- Holds a power module in its bay, and frees it when a thumb pushes left with 5 to 20 N. 200,000 a year.
- Datum: x from centre, y back from the front panel's face, z from the underside.
- Right wall: faces x 33.2 and 34; countersunk 3.6 holes at y 53.6 and 63.8, z 30.2; window y 6.8 to 15.8 above z 36.6.
- Bay slot: locking edge y 7, z 37.4. The catch stands out 2 to 3 and must draw in flush; insertion must push it in.
- Panel: top slot z 36.6 to 38.8, ending at x 18.4.
- Inlet: body x 12.2 to 31.4, back to y 16; flange top z 30.9.
- Plug in the inlet: at least 16 thick, centred on x 21.8, about z 4 to 27. It must block release.
- Thumb grip to be carried at x 18.3, z 34.4, y -17 to -28.

Spring, catch, arm and interlock can be one strip, so no joint adds play. The space beside the inlet is 1.8 mm, too little for a 0.8 strip with over 2 mm of travel. The arm therefore passes above the inlet as a flat plate at z 37.

Behind it a leaf 19 high is riveted to the wall and bends over about 16 mm. The catch stands out 2.3, square in front and ramped behind. When the plate reaches the slot's end, the catch has moved at least 2.5.

I estimate 10 N at the thumb. A round relief of 5 radius leaves 14 of leaf, where the stress is 10 x 61 / 1.5 = 410 MPa; at the first rivet hole it is 10 x 76 / 1.64 = 460 MPa. So the part is 420 stainless, formed soft in a progressive die and hardened to 50 HRC.

A finger hangs 0.9 from a 16 mm plug and stops the thumb early. Its lips turn outward and their ends are rounded for the hand. The finger's own tip, 1.2 below the lips, would meet a hand with two square corners of 0.8 sheet, so both are rounded to 0.7.

The model, in FreeCAD:

```python
"""Latch."""

from math import cos, tan
import FreeCAD as App
import Part
from FreeCAD import Vector

WIDTH = 68
T, BEND_R = 0.8, 0.8  # the sheet, and the bend radius where no other is given
SIDE = WIDTH / 2
INNER = SIDE - T
RELIEF = 1.2
RIVET_HOLE = 3.6
LATCH_RIVETS = [(53.6, 30.2), (63.8, 30.2)]
LATCH_Z = 37
LATCH_LEFT = 21.6
LATCH_RIGHT = 32.2
LATCH_R = 1.2
LEAF_FRONT, LEAF_NECK, LEAF_ROOT, LEAF_END, LEAF_H, LEAF_SET, NECK_R = 17, 33, 49, 69, 19, 0.8, 5
CATCH_Y, CATCH_L, CATCH_OUT = 7.2, 8.2, 2.3
DROP_YS, SHELF_Z, SHELF_ROOT, SHELF_REAR, SHELF_FRONT = (-1.6, -2.8), 34.4, -5, -11.5, -17
FINGER_X, FINGER_END, LIP_Z, LIP_H, LIP_OUT = 31.1, 19.6, 20.8, 10.2, 2.4  # 0.9 from a C13 plug 16 thick; one over 17.8 springs it aside
TAB_X = 18.3
PRONG_W = 5.4
PRONG_L = 9


def section(*points, t=T, r=BEND_R):
    """The section of a bent sheet, from the corners of its middle line."""
    middle = [Vector(*point) for point in points]
    normal = (middle[1] - middle[0]).cross(middle[2] - middle[1]).normalize()
    middle_r = r + t / 2
    edges = []
    for path in (middle, middle[::-1]):  # along one side of the sheet, and back along the other
        into = (path[1] - path[0]).normalize()
        side = into.cross(normal) * (t / 2)
        start = path[0] + side
        for corner, after in zip(path[1:], path[2:]):
            out = (after - corner).normalize()
            half_angle = into.getAngle(out) / 2
            setback = middle_r * tan(half_angle)
            bend_start = corner - into * setback + side
            out_side = out.cross(normal) * (t / 2)
            bend_end = corner + out * setback + out_side
            inward = (out - into).normalize()
            bend_middle = (
                corner + inward * (middle_r / cos(half_angle) - middle_r) + (side + out_side).normalize() * (t / 2)
            )
            edges.append(Part.makeLine(start, bend_start))
            edges.append(Part.Arc(bend_start, bend_middle, bend_end).toShape())
            start, into, side = bend_end, out, out_side
        end = path[-1] + side
        edges.append(Part.makeLine(start, end))
        edges.append(Part.makeLine(end, path[-1] - side))
    return Part.Face(Part.Wire(edges))


def flat(z, *points):
    """A flat piece of the sheet, from its outline and the height of its underside."""
    outline = [Vector(x, y, z) for x, y in points]
    return Part.Face(Part.makePolygon(outline + outline[:1])).extrude(Vector(0, 0, T))


pad_x, leaf_x, plate_z = INNER - T / 2, INNER - T / 2 - LEAF_SET, LATCH_Z + T / 2
bend = T + LATCH_R
neck_x, finger_root = leaf_x - bend, FINGER_X - bend
prong_left, prong_right = TAB_X - PRONG_W / 2, TAB_X + PRONG_W / 2
leaf_top = LATCH_Z - LATCH_R
leaf_bottom = leaf_top - LEAF_H

# the leaf, set off the wall so that it can be preloaded
leaf = section(
    (pad_x, LEAF_END, leaf_bottom), (pad_x, LEAF_ROOT, leaf_bottom),
    (leaf_x, LEAF_NECK + 2 * NECK_R + 1, leaf_bottom), (leaf_x, LEAF_FRONT, leaf_bottom), r=10,
).extrude(Vector(0, 0, LEAF_H))
# a wide round relief where the bend ends spreads the thumb's force
leaf = leaf.cut(
    Part.makeCylinder(NECK_R, 2 * NECK_R, Vector(INNER - NECK_R, LEAF_NECK + NECK_R, leaf_top), Vector(1, 0, 0))
)

neck = section(
    (leaf_x, LEAF_FRONT, LATCH_Z - 4), (leaf_x, LEAF_FRONT, plate_z), (neck_x - 1, LEAF_FRONT, plate_z), r=LATCH_R,
).extrude(Vector(0, LEAF_NECK - LEAF_FRONT, 0))

# plate with the heel that rests on the wall, and the catch
plate = flat(
    LATCH_Z,
    (LATCH_LEFT, 0), (LATCH_RIGHT, 0), (LATCH_RIGHT, 1), (INNER, 2), (INNER, CATCH_Y), (SIDE + CATCH_OUT, CATCH_Y),
    (SIDE + CATCH_OUT, CATCH_Y + 1.6), (INNER, CATCH_Y + CATCH_L), (neck_x, CATCH_Y + CATCH_L), (neck_x, LEAF_NECK),
    (neck_x - 5, LEAF_NECK), (LATCH_LEFT, LEAF_FRONT),
)

# down the face of the panel
drop = section(
    (LATCH_LEFT, 1, plate_z), (LATCH_LEFT, DROP_YS[0], plate_z),
    (LATCH_LEFT, DROP_YS[1], SHELF_Z), (LATCH_LEFT, SHELF_ROOT, SHELF_Z), r=LATCH_R,
).extrude(Vector(LATCH_RIGHT - LATCH_LEFT, 0, 0))

# shelf, and the prong that carries the tab
shelf = flat(
    SHELF_Z - T / 2,
    (LATCH_LEFT, SHELF_ROOT), (prong_left, SHELF_FRONT + 2), (prong_left, SHELF_FRONT - PRONG_L),
    (prong_right, SHELF_FRONT - PRONG_L), (prong_right, SHELF_FRONT), (finger_root, SHELF_FRONT),
    (finger_root, SHELF_REAR + RELIEF), (LATCH_RIGHT, SHELF_ROOT),
)
shelf = shelf.cut(
    Part.makeCylinder(1, 2 * T, Vector(TAB_X, SHELF_FRONT - PRONG_L / 2, SHELF_Z - T))  # keys the moulding
)

# this finger meets a fitted plug, so the cord must come out first
finger = section(
    (finger_root - 1, SHELF_REAR, SHELF_Z), (FINGER_X, SHELF_REAR, SHELF_Z), (FINGER_X, SHELF_REAR, FINGER_END),
    r=LATCH_R,
).extrude(Vector(0, SHELF_FRONT - SHELF_REAR, 0))

rear, front = SHELF_REAR + bend - T / 2, SHELF_FRONT - 0.7
lip = section(
    (FINGER_X + LIP_OUT, rear, LIP_Z), (FINGER_X, rear, LIP_Z),
    (FINGER_X, front, LIP_Z), (FINGER_X + 1.4, front - 1.4, LIP_Z), r=LATCH_R,
).extrude(Vector(0, 0, LIP_H))

latch = leaf.multiFuse([neck, plate, drop, shelf, finger, lip]).removeSplitter()

# rounds the ends of the lips, the finger's tip and the leaf's lower corners
corners = [
    (FINGER_X + LIP_OUT, rear, LIP_Z),
    (FINGER_X + LIP_OUT, rear, LIP_Z + LIP_H),
    (FINGER_X + 1.4, front - 1.4, LIP_Z),
    (FINGER_X + 1.4, front - 1.4, LIP_Z + LIP_H),
    (FINGER_X, SHELF_REAR, FINGER_END),
    (FINGER_X, SHELF_FRONT, FINGER_END),
    (leaf_x, LEAF_FRONT, leaf_bottom),
    (pad_x, LEAF_END, leaf_bottom),
]
latch = latch.makeFillet(
    0.7,
    [min(latch.Edges, key=lambda edge: (edge.CenterOfMass - Vector(*corner)).Length) for corner in corners],
)

latch = latch.cut([
    Part.makeCylinder(RIVET_HOLE / 2, T, Vector(INNER - T, y, z), Vector(1, 0, 0)) for y, z in LATCH_RIVETS
])

result = latch
Part.show(result)
```
